- The outermost of three nested shafts in a robot's forearm, from a belt pulley at the elbow to a gear unit's input at the front.
- x in mm, forward from the elbow axis.
- Pulley: bore 25, 2 mm keyway, belt at −38, set screw at −27.5.
- Two ball bearings, 25 × 37 × 7, starting at −15 and 389. The front one has to come on from the front end.
- Gear unit's input: bore 25, 2 mm keyway, from 642 to 690, set screw at 648. It fixes the tube lengthwise.
- Another tube, up to 15.9 across, turns inside at its own speed. Its needle bearing, 21 × 12, sits at −44 to −32, and its thin ball bearing, 20 outside, at 371.5 to 375.
- 5,730 rpm; 1.7 N m peak.
- For 20 robots a year, one in each.

The tube runs from −44 to 690 with a 20.1 mm bore, which admits the thin bearing and clears the inner tube by 2.1 mm all round. At the rear the bore opens to just under 21 mm, to press in the needle bearing.

The front bearing must travel some 300 mm along the tube. So the outside is 24.97 mm, and only two short seats are ground up to 25.01 mm, where the inner rings press on. Pulley and gear input slide on the rest.

Walls are about 2.4 mm, so the keys are the smallest size, with seats 1.2 mm deep. Where the rear keyseat's rounded end meets the needle bearing's seat, only 0.8 mm is left; the torque is small, and 42CrMo4 is tough. Shallow flats take the set screws. Two 1.5 mm holes over the thin bearing let in retaining compound. The ends are turned through the spindle, then the outside is ground.

CAD program (build123d, mm):

```python
"""A4 tube. It is drawn along z, which is the brief's x, with z = 0 at the elbow axis."""

import math
from typing import NamedTuple
from build123d import *

PITCH = {3: 0.5, 4: 0.7, 5: 0.8, 6: 1, 8: 1.25, 10: 1.5, 12: 1.75, 16: 2, 20: 2.5}
DRILL_POINT = 140
LEAD_IN = 0.5
X, Y, Z = Vector(1, 0, 0), Vector(0, 1, 0), Vector(0, 0, 1)


class Bore(NamedTuple):
    """A hole from its mouth along a way.

    kind: "through", "flat" (counterbore), "seat" (H7), "notch" (a 90 degree cone), "tap" (blind), "nut" (tapped through),
    or, with a fine pitch, "port" (blind) and "fine" (through).
    """
    at: Vector
    way: Vector
    d: float
    depth: float
    kind: str = "through"

    def pitch(self):
        coarse, fine = PITCH.get(self.d), 1 if self.d < 20 else 1.5
        return {"tap": coarse, "nut": coarse, "port": fine, "fine": fine}.get(self.kind)


def frame(origin, z=Z, x=None):
    """A place whose z points the given way."""
    return Plane(origin, x_dir=x or (Y if abs(Vector(z).X) > 0.9 else X), z_dir=z).location


def point(place, x=0, y=0, z=0):
    return (place * Pos(x, y, z)).position


def heading(place, way):
    return point(place, *way) - place.position


def both(v, middle=0):
    return middle - v, middle + v


class Reducer(NamedTuple):
    """A closed gear unit: its flange seats on z = 0 with the pilot below, and the output face looks toward +z."""
    pilot: float
    below: float
    flange_d: float
    flange: float
    nose: float
    output: float
    top: float
    input: float
    ratio: float


A4_GEAR = Reducer(82, 24, 114, 18, 114, 90, 21, 38, 80)
NOSE_X = 385
BULKHEAD = (-16, -2)
FLARE_X = 680
BEARINGS = {"6908": (40, 62, 12), "6805": (25, 37, 7), "6002": (15, 32, 9), "ET2015": (15, 20, 3.5), "6200": (10, 30, 9), "698": (8, 19, 6), "688": (8, 16, 5),
            "HK1512": (15, 21, 12)}
A4_TUBE = (25, 20.1, -44, 690)
A5_BODY_X = (375, 785)
SLIDE_PLAY = 0.03
A4_JOURNAL = 25.01
A4_BEARING_X = (BULKHEAD[0] + 1, NOSE_X + 4)
GLUE_HOLE = 1.5
CUP_GRIP = 0.024
FLAT = 0.5
TUBE_KEY, TUBE_KEY_L, KEYSEAT = 2, 10, 1.2  # DIN 6885 A, as small as the tubes' walls ask
A4_BELT_X = -38
A4_HUB_X = FLARE_X - A4_GEAR.below - 8
WORLD = Location()
CUT = Mode.SUBTRACT


def slab(xs, ys, zs, place=WORLD, mode=Mode.ADD):
    with Locations(place * Pos(*(sum(v) / 2 for v in (xs, ys, zs)))):
        Box(*(abs(v[1] - v[0]) for v in (xs, ys, zs)), mode=mode)


def outline(corners, radius=0):
    """A sketch through corners, which are rounded by one radius or by one each."""
    with BuildSketch() as sketch:
        with BuildLine():
            Polyline(*[c[:2] for c in corners], close=True)
        make_face()
        for c in corners:
            if r := c[2] if len(c) > 2 else radius:
                fillet(sketch.vertices().sort_by_distance((*c[:2], 0))[0], r)
    return sketch.sketch


def prism(sketch, z0, z1, place=WORLD, mode=Mode.ADD):
    extrude(place * Pos(0, 0, z0) * sketch, z1 - z0, dir=heading(place, Z), mode=mode)


def spun(profile, place=WORLD, mode=Mode.ADD):
    """Revolves corners (r, z) about the z of a place."""
    revolve(place * Plane.XZ.location * outline(profile), Axis(place.position, heading(place, Z)), mode=mode)


def stepped(z, steps, inside=False, edge=LEAD_IN):
    """The corners (r, z) of a shaft or bore that starts at z and has steps (d, up to z), with lead-ins on its standing edges."""
    way, corners = -1 if inside else 1, []
    for k, (d, end) in enumerate(steps):
        low, high = [not 0 <= n < len(steps) or (d - steps[n][0]) * way > 3 * edge for n in (k - 1, k + 1)]
        corners += [(d / 2 - way * edge, z), (d / 2, z + edge)] if low else [(d / 2, z)]
        corners += [(d / 2, end - edge), (d / 2 - way * edge, end)] if high else [(d / 2, end)]
        z = end
    return corners


def turned(outside, inside=None):
    spun(outside + (inside or [(0, outside[0][1]), (0, outside[-1][1])])[::-1])


def drill(bores):
    for d, depth, kind in dict.fromkeys(b[2:] for b in bores):
        r = d / 2
        profile = [(0, 0), (r, 0), (r, depth), (0, depth)]
        if kind == "notch":
            del profile[2]
        if kind in ("tap", "port"):
            pitch = Bore(Z, Z, d, depth, kind).pitch()
            core, floor = r - pitch / 2, depth + 2 * pitch
            profile[3:] = [(core, depth), (core, floor), (0, floor + core / math.tan(math.radians(DRILL_POINT / 2)))]
        if kind == "seat":
            profile[1:2] = [(r + LEAD_IN, 0), (r, LEAD_IN)]
        tool = Solid.revolve((Plane.XZ * outline(profile)).face(), 360, Axis.Z)
        with Locations(*[Plane(b.at, z_dir=b.way) for b in bores if b[2:] == (d, depth, kind)]):
            add(tool, mode=CUT)


def bore(place, d, z0, z1, kind="seat", x=0, y=0):
    """One hole along the z of a place, from z0 to z1."""
    return [Bore(point(place, x, y, z0), heading(place, Z if z1 > z0 else -Z), d, abs(z1 - z0), kind)]


def slot(length, width):
    """Along x; length is between the centres of its ends."""
    with BuildSketch() as sketch:
        SlotCenterToCenter(length, width)
    return sketch.sketch


def groove(d, z0, z1):
    prism(disc(d + 12, d), z0, z1, mode=CUT)


def disc(d, hole=0):
    with BuildSketch() as sketch:
        Circle(d / 2)
        if hole:
            Circle(hole / 2, mode=CUT)
    return sketch.sketch


def key_seat(d, z):
    return frame((KEYSEAT - d / 2, 0, z), -X, Z)


PULLEY_SET = 10.5  # from a pulley's belt to its set screw, which only keeps it in place on its key
A4_HUBS = (A4_BELT_X + PULLEY_SET, A4_HUB_X)
STEADY_X = A5_BODY_X[0] - BEARINGS["ET2015"][2]
CUP_SEAT = BEARINGS["HK1512"][1] - CUP_GRIP, (A4_TUBE[2], A4_TUBE[2] + BEARINGS["HK1512"][2])
A4_STEPS = [step for x in A4_BEARING_X for step in ((A4_TUBE[0] - SLIDE_PLAY, x - 1), (A4_JOURNAL, x + BEARINGS["6805"][2] + 1))] + [(A4_TUBE[0] - SLIDE_PLAY, A4_TUBE[3])]
A4_PROFILE = stepped(A4_TUBE[2], A4_STEPS, edge=0.3), stepped(A4_TUBE[2], [(CUP_SEAT[0], CUP_SEAT[1][1]), (A4_TUBE[1], A4_TUBE[3])], True, 0.3)
STEADY_HOLES = [b for way in (X, -X)  # a metered drop of retaining compound through each beds the steady bearing's outer ring, with the tubes upright
                for b in bore(frame((0, 0, STEADY_X + BEARINGS["ET2015"][2] / 2), way), GLUE_HOLE, A4_TUBE[0] / 2 + 0.2, A4_TUBE[1] / 2 - 0.5, "through")]
profile = A4_PROFILE
flats = A4_HUBS
keys = A4_HUBS
grooves = ()
bores = STEADY_HOLES

r = round(profile[0][1][0], 1)
with BuildPart() as part:
    turned(*profile)
    for z in flats:
        slab((r - FLAT, r + 1), both(r), both(3, z), mode=CUT)
    for z in keys:
        prism(slot(TUBE_KEY_L - TUBE_KEY, TUBE_KEY), 0, TUBE_KEY, key_seat(2 * r, z), CUT)
    for sizes in grooves:
        groove(*sizes)
    drill(bores)

result = part.part
```
